- Keeps a soft bellows from jumping out of its saddle on a glove finger, and comes off again when the bellows is changed.
- Datum: the bellows' axis. The bellows is a plain 9 mm tube here. Its 15 mm folds leave 8.4 mm of length free.
- Below sits a saddle foot, 9.4 mm across. It has a ledge on either side facing down, 8.6 mm below the axis and 0.5 mm deep, and sloped upper corners. Its sole begins 11.3 mm below the axis.
- Where the drive bends by 34 degrees at a foot, a thrust of 12 N at relief pressure pushes the bellows outward with 2 × 12 × sin 17° = 7 N.
- Pushed on by hand in assembly.
- 540,000 a year.

At more than half a million a year, each cap must close with one push and no screw, so it is a snap-on arch in injection-moulded ABS.

It is 8 mm long, to fit between the folds, and 12 mm wide. The upper half of its bore is 9.2 mm, 0.1 mm clear of the tube all round and eased at both ends where the folds lean on it.

Two legs, 1.2 mm thick, end in barbs with 20-degree ramps. Each barb catches 0.4 mm under its ledge. Springing a leg by that much over 8.7 mm strains it by 1.5 × 1.2 × 0.4 / 8.7² = 1%, which ABS takes repeatedly. The barbs are square on top, so both legs must be prised outward to free the cap. The 7 N then hangs on two legs, 3.5 N each.

The mould opens along the bellows' axis. Bore and barbs lie in that direction, so neither needs a slide, and 0.6 degrees of draft runs out from the middle. Small round cores lighten the thick upper corners. The top and sides stay plain. Even shallow dimples there, 1.8 mm across and 0.15 mm deep, would lock the cap in its mould. Each would be deepest at the middle, where the mould parts, so the steel would have to drag over 0.15 − 0.9 × tan 0.6° = 0.14 mm of ABS to open.

CAD program (FreeCAD, mm):

```python
"""Clip cap."""

import math
import FreeCAD as App
import Part
from FreeCAD import Vector

LAND_D = 9
DRAFT = 0.6
SEAT_PLAY, LEAD_IN = 0.2, 0.4  # round the bellows in its bore, and at the bore's ends
CLIP_LONG, CLIP_WIDE, CLIP_TOP, CLIP_ROUND = 8, 12, 6, 1.4
CAP_LEG, CAP_HEM = 1.2, -10.4
CAP_BARB, CAP_RAMP = 0.5, 1.4  # each leg rides down a 20 degree ramp and hooks under a ledge of the foot
CAP_CORE_D, CAP_CORE_AT = 1, 4.3  # corners cored out
FOOT_LEDGE = -8.6
SADDLE_R, CAP_INSIDE = (LAND_D + SEAT_PLAY) / 2, CLIP_WIDE / 2 - CAP_LEG
SLOPE = math.tan(math.radians(DRAFT))


def saddle():
    """A clip's bore, eased at both ends where the folds lean on it."""
    end, draft = CLIP_LONG / 2, CLIP_LONG / 2 * SLOPE
    half = [(end - LEAD_IN, SADDLE_R + draft), (end + 0.1, SADDLE_R + LEAD_IN + 0.1)]
    line = [*half[::-1], (0, SADDLE_R), *((-x, r) for x, r in half)]
    points = [Vector(end + 0.1, 0, 0), *(Vector(x, 0, -r) for x, r in line), Vector(-end - 0.1, 0, 0)]
    face = Part.Face(Part.makePolygon(points + points[:1]))
    return face.revolve(Vector(0, 0, 0), Vector(1, 0, 0), 360)


def outside(x):
    """The cap's outline at x, drawn in by the draft."""
    inset = abs(x) * SLOPE
    side, top, hem = CLIP_WIDE / 2 - inset, CLIP_TOP - inset, CAP_HEM + inset
    radius = CLIP_ROUND - inset
    bend = radius * (1 - math.sqrt(0.5))
    a, b = Vector(x, -side, hem), Vector(x, side, hem)
    c, d = Vector(x, side, top - radius), Vector(x, side - radius, top)
    e, f = Vector(x, -side + radius, top), Vector(x, -side, top - radius)
    return Part.Wire([
        Part.LineSegment(a, b).toShape(),
        Part.LineSegment(b, c).toShape(),
        Part.Arc(c, Vector(x, side - bend, top - bend), d).toShape(),
        Part.LineSegment(d, e).toShape(),
        Part.Arc(e, Vector(x, -side + bend, top - bend), f).toShape(),
        Part.LineSegment(f, a).toShape(),
    ])


barb_tip, barb_top = CAP_INSIDE - CAP_BARB, FOOT_LEDGE - SEAT_PLAY / 2


def inside(x):
    """The gap between the legs at x, widened by the draft."""
    grow = abs(x) * SLOPE
    lift = grow * math.tan(math.atan2(CAP_BARB, CAP_RAMP) / 2)  # at both ends of the ramp
    leg = [
        (CAP_INSIDE + grow, grow),
        (CAP_INSIDE + grow, barb_top - grow),
        (barb_tip + grow, barb_top - grow),
        (barb_tip + grow, CAP_HEM + CAP_RAMP + lift),
        (CAP_INSIDE + grow, CAP_HEM + lift),
        (CAP_INSIDE + grow, CAP_HEM - 1 - grow),
    ]
    points = [Vector(x, -y, z) for y, z in leg] + [Vector(x, y, z) for y, z in leg[::-1]]
    return Part.makePolygon(points + points[:1])


end = CLIP_LONG / 2
clip = Part.makeLoft([outside(x) for x in (-end, 0, end)], True, True)

reach = end + 1
clip = clip.cut(Part.makeLoft([inside(x) for x in (-reach, 0, reach)], True, True))
for y in (CAP_CORE_AT, -CAP_CORE_AT):
    for way in (1, -1):
        core = Part.makeCone(CAP_CORE_D / 2, CAP_CORE_D / 2 + reach * SLOPE, reach,
                             Vector(0, y, CAP_CORE_AT), Vector(way, 0, 0))
        clip = clip.cut(core)
clip = clip.cut(saddle())

result = clip
Part.show(result)
```
